On a milling machine's vertical ram, an energy chain brings the cables to the moving side. Its end needs a holder on the ram.

Datum: the line where the ram cover's flat side meets the plane of the chain's front, at the height of the ram's fixing threads. Directions are out from the cover, forward, back and up.
- Ram: two M8 threads behind the 2 mm cover, 25 and 69 mm forward, at height 0.
- Chain: 70 mm wide, 46 mm deep, lying behind the front plane, its middle 75 mm out. Its two ears have 5.5 mm holes 30 and 120 mm out, 29 mm up; the outer ear ends 127 mm out.
- Cables leave the chain's end downwards and must stay free.
- Load: 50 N of weight, and 30 N of sway forward and back.

30 a year.

Two flat faces at right angles have to be joined, which is a bent sheet: 3 mm DC01, laser-cut and folded twice.

The first leg lies 87 mm forward along the cover and takes the two M8 screws. The second stands out 138 mm in the chain's front plane, with the ears bolted behind it, so the space under the chain stays open for the cables.

This leg is 84 mm high and stands on edge to the weight, which gives 50 x 75 / (3 x 84² / 6) ≈ 1 MPa. Sway bends it the weak way: 30 x 75 / (84 x 3² / 6) = 18 MPa, still low.

At its outer end the sheet turns back 55 mm. That flange clears the outer ear by 11 mm, stiffens the free edge and shields the end of the 46 mm deep chain from the side.

The model, in CadQuery:

```python
"""Chain bracket. About the corner of the cover's side and the chain's front; x points out, y back and z up.

z = 0 is the bracket's lower edge, 42 below the ram's threads.
"""

import cadquery as cq

CLEAR = {3: 3.4, 4: 4.5, 5: 5.5, 6: 6.6, 8: 9, 10: 11, 12: 13.5, 16: 17.5}
CHAIN_EARS = 90
EAR_IN = 12
Z_CHAIN_X = 185
Z_CHAIN_FRONT = -383
Z_CHAIN_MOVING = 3420
RAM_COVER_W = 220
RAM_PAD, RAM_PAD_Y, RAM_PAD_Z, RAM_PAD_SCREWS = (50, 80, 8), -430, (2130, 3403), 44
CHAIN_BRACKET, CHAIN_BRACKET_T = (138, 84, 55), 3


def row(count, pitch, middle=0):
    return [middle + (k - (count - 1) / 2) * pitch for k in range(count)]


def bend_radius(t):
    return t * (1.5 if t >= 6 else 1)


(reach, height, back), t = CHAIN_BRACKET, CHAIN_BRACKET_T
front = RAM_PAD_Y - RAM_PAD[1] / 2 - Z_CHAIN_FRONT
r = bend_radius(t)


def upright(x, y):
    """Selects the upright edge at x, y."""
    return cq.selectors.NearestToPointSelector((x, y, height / 2))


piece = (
    cq.Workplane("XY")
    .polyline([
        (reach, back), (reach, 0), (0, 0), (0, front),
        (t, front), (t, -t), (reach + t, -t), (reach + t, back),
    ])
    .close()
    .extrude(height)
    .edges(upright(reach, 0) + upright(t, -t))
    .fillet(r)
    .edges(upright(0, 0) + upright(reach + t, -t))
    .fillet(r + t)
)

pad_holes = (
    cq.Workplane("YZ")
    .pushPoints([(y - Z_CHAIN_FRONT, height / 2) for y in row(2, RAM_PAD_SCREWS, RAM_PAD_Y)])
    .circle(CLEAR[8] / 2)
    .extrude(t)
)
ear_z = height / 2 + Z_CHAIN_MOVING + EAR_IN - RAM_PAD_Z[1]
ear_holes = (
    cq.Workplane("XZ")
    .pushPoints([(x - RAM_COVER_W / 2, ear_z) for x in row(2, CHAIN_EARS, Z_CHAIN_X)])
    .circle(CLEAR[5] / 2)
    .extrude(t)
)

result = piece.cut(pad_holes).cut(ear_holes)
```
